We need the two uprights of an exoskeleton's back frame, four a year. Heights count from the middle of the pelvis beam, which is 32 mm high.

- The front face is held to the beam by M6 screws at ±8.5 mm, put in from behind.
- The equipment plate lies on the rear face. M5 bolts pass right through at 220 and 330 mm; M4 screws enter from behind at 125 and 480 mm.
- Spacers 12 mm in diameter can be cut to stand round the through-bolts if you need them.
- The uprights' centres are 117 mm apart. A round sensor, 90 mm in diameter, stands midway between them at 275 mm.
- Stay within 28 mm of depth, because a plate in front flexes backward.

In the design case, one upright takes 1.52 kN at the lower M5 bolt and 1.29 kN the opposite way at the upper one. Use is indoors, but hands and straps rub on it.

The sensor leaves 58.5 − 45 = 13.5 mm from the upright's centre, so width must stay under 27 mm. Standard 25.4 mm square box with a 2.4 mm wall fits, with 0.8 mm to spare beside the sensor.

The bending moment peaks at the lower M5 bolt: 1.29 kN × 110 mm = 142 N m. With both 5.5 mm holes taken out of the walls, the section modulus is about 1260 mm³, which gives 113 MPa. That is well within 6061-T6.

Sawing box section to 520 mm and drilling it is all the work. The ends stand at −20 and 500 mm, past the beam's lower edge and the top screw. The M6 and M5 holes go through both walls in line. The two M4 threads are in the rear wall only, as they carry just the plate's ends. Box walls would cave in under a tight through-bolt, so the spacers are needed; the open 20.6 mm bore takes them. Black paint resists the rubbing.

CAD program (CadQuery, mm):

```python
"""Rail. Along y, with its front face at z = 0."""

import cadquery as cq

CLEAR = {3: 3.4, 4: 4.5, 5: 5.5, 6: 6.6}


def grid_of(xs, ys):
    return [(x, y) for y in ys for x in xs]


def both(value):
    return -value, value


BEAM_H = 32
RAIL_W = 25.4
RAIL_DEEP = 25.4
RAIL_WALL = 2.4
RAIL_R = 1
RAIL_FOOT = 4
RAIL_TOP = 500
BACK_SENSOR_AT = 275
RAIL_BOLTS, DECK_BOLTS, RAIL_SCREWS = both(8.5), [BACK_SENSOR_AT + y for y in both(55)], (125, 480)

front = cq.Workplane("XY")
back = cq.Workplane("XY", origin=(0, 0, -RAIL_DEEP))

rail = (
    cq.Workplane("XZ", origin=(0, -BEAM_H / 2 - RAIL_FOOT, -RAIL_DEEP / 2))
    .rect(RAIL_W, RAIL_DEEP)
    .extrude(-RAIL_TOP - BEAM_H / 2 - RAIL_FOOT)
    .edges("|Y")
    .fillet(RAIL_R)
    .faces("<Y")
    .workplane(centerOption="CenterOfBoundBox")
    .rect(RAIL_W - 2 * RAIL_WALL, RAIL_DEEP - 2 * RAIL_WALL)
    .cutThruAll()
    .copyWorkplane(front)
    .pushPoints(grid_of([0], RAIL_BOLTS))
    .circle(CLEAR[6] / 2)
    .cutBlind(-RAIL_DEEP)
    .copyWorkplane(front)
    .pushPoints(grid_of([0], DECK_BOLTS))
    .circle(CLEAR[5] / 2)
    .cutBlind(-RAIL_DEEP)
    .copyWorkplane(back)
    .pushPoints(grid_of([0], RAIL_SCREWS))
    .circle(4 / 2)
    .cutBlind(RAIL_WALL)
)

result = rail
```
